- Carries the steering gear in a vehicle's flooded tail. Datum: the hull's axis; positions are (starboard, up) in mm.
- Two linear actuators at (0, 70) and (60, 0): 38 mm pilots, M5 screws on a 46 mm square. Each pushes or pulls 1,000 N along the hull.
- Three 16 mm pillars behind, with M6 screws, at radius 103: 35°, 180° and 300° from starboard over the top.
- A controller housing centred on (−35, −42), with three M5 threads at radius 36, at 90°, 210° and 330°.
- An oil compensator at (−72, 45) on a 1/2-20 UNF stem 18 mm long; a hose tee screws onto the stem's far end.
- A motor cable passes at (58, −62). Its plug is 19 mm across.
- The loaded unit slides through a foam bore of 122 mm radius.
- Seawater; four a year.

The upper actuator sets the stiffness. It sits 36 mm outside the line between the two nearest pillars, so 1,000 N bends the plate with 36 N m along that line. Across a chord of some 227 mm, 10 mm of plate gives 36,000 / (227 × 10² / 6) = 10 MPa. Between those pillars it bends more. By moments about the other two, the pillar at 180° bears 498 N, and it stands 119 mm from the actuator along the line: 59 N m. The section there, square to the line and less its holes, is 188 mm wide, which gives 59,300 / (188 × 10² / 6) = 19 MPa. That is low for 6061-T6, and 10 mm also takes the 8 mm of thread, 1.6 diameters, that the M5 × 16 actuator screws have left beyond their 8 mm flanges.

A plain disc of 118 mm radius carries everything and leaves 4 mm in the foam's bore. The pilot holes are 38.4 mm, so the actuators centre themselves. The compensator's thread goes right through, and its stem comes out 8 mm behind for the tee. A 24 mm hole passes the cable's plug and takes a split bush afterwards. All features are through holes in one flat plate, so it is routed, drilled and tapped from one side.

The part in build123d (millimetres):

```python
"""Actuator plate."""

from math import cos, hypot, radians, sin
from build123d import *

UNF = 12.7
PITCH = {3: 0.5, 4: 0.7, 5: 0.8, 6: 1, 8: 1.25, 10: 1.5, 12: 1.75, 16: 2, UNF: 1.27}
CLEAR = {3: 3.4, 4: 4.5, 5: 5.5, 6: 6.6, 8: 9, 10: 11, 12: 13}
PLUG_WAY = 24
PLATE_T = 10
PLATE_R = 118
PILLAR_R = 103
PILLAR_AZ = [35, 180, 300]
PLATE_HOLE = (58, -62)
COMPENSATOR_AT = (-72, 45)
BOTTLE_AT = (-35, -42)
BOTTLE_FOOT_R = 36
THIRDS = [90, 210, 330]
ACTUATOR_PITCH = 46
ACTUATOR_PILOT = 38
ELEVATOR_LEVER = 70
RUDDER_LEVER = 60


def polar(r, azimuth):
    return r * cos(radians(azimuth)), r * sin(radians(azimuth))


def facing(at, way):
    """A place whose z points along way."""
    return Location(Plane(at, z_dir=way))


def spots(points, z, way=1):
    return [facing((x, y, z), (0, 0, way)) for x, y in points]


def circle_of(r, azimuths, z, way=1):
    return spots([polar(r, a) for a in azimuths], z, way)


def within(place, places):
    return [place * p for p in places]


def corners(profile):
    """A profile's points as (r, z, radius of the arc that ends there), with the chamfers worked in."""
    out = []
    for before, point, after in zip([profile[-1], *profile], profile, [*profile[1:], profile[0]]):
        if len(point) < 4:
            out.append((*point, 0)[:3])
            continue
        for other in (before, after):
            share = point[3] / hypot(other[0] - point[0], other[1] - point[1])
            out.append((point[0] + (other[0] - point[0]) * share, point[1] + (other[1] - point[1]) * share, 0))
    return out


def half_section(profile):
    points = corners(profile)
    with BuildSketch(Plane.XZ) as sketch:
        with BuildLine():
            for a, b in zip([points[-1], *points], points):
                RadiusArc(a[:2], b[:2], -b[2]) if b[2] else Line(a[:2], b[:2])
        make_face()
    return sketch.sketch


def drill(places, d, depth, point=False, thread=None, sink=0, reamed=False):
    """Holes that go in along -z of each place. thread: (diameter, depth); sink: a countersink's diameter."""
    profile = [(0, -depth - (0.3 * d if point else 0)), (d / 2, -depth)]
    if thread and thread[1] < depth:
        profile += [(d / 2, -thread[1]), (thread[0] / 2, -thread[1])]
    elif thread:
        profile[1] = (thread[0] / 2, -depth)
    profile += [(d / 2, (d - sink) / 2), (sink / 2, 0)] if sink else [(profile[-1][0], 0)]
    bit = Solid.revolve(half_section([*profile, (0, 0)]).face(), 360, Axis.Z)
    with Locations(*places):
        add(bit, mode=Mode.SUBTRACT)


def tap(places, d, depth, through=False):
    drill(places, round(d - PITCH[d] + 0.01, 1), depth + (0 if through else 2.5 * PITCH[d]), not through, (d, depth))


ACTUATORS = [(0, ELEVATOR_LEVER), (RUDDER_LEVER, 0)]
FLANGE_HOLES = [(s * ACTUATOR_PITCH / 2, t * ACTUATOR_PITCH / 2) for s in (-1, 1) for t in (-1, 1)]
ACTUATOR_SCREWS = [(y + a, z + b) for y, z in ACTUATORS for a, b in FLANGE_HOLES]

with BuildPart() as part:
    with BuildSketch():
        Circle(PLATE_R)
        with Locations(*ACTUATORS):
            Circle(ACTUATOR_PILOT / 2 + 0.2, mode=Mode.SUBTRACT)
        with Locations(PLATE_HOLE):
            Circle(PLUG_WAY / 2, mode=Mode.SUBTRACT)
    extrude(amount=PLATE_T)
    drill(circle_of(PILLAR_R, PILLAR_AZ, PLATE_T), CLEAR[6], PLATE_T)
    drill(within(Pos(*BOTTLE_AT), circle_of(BOTTLE_FOOT_R, THIRDS, PLATE_T)), CLEAR[5], PLATE_T)
    tap(spots(ACTUATOR_SCREWS, PLATE_T), 5, PLATE_T, through=True)
    tap(spots([COMPENSATOR_AT], PLATE_T), UNF, PLATE_T, through=True)

result = part.part
```
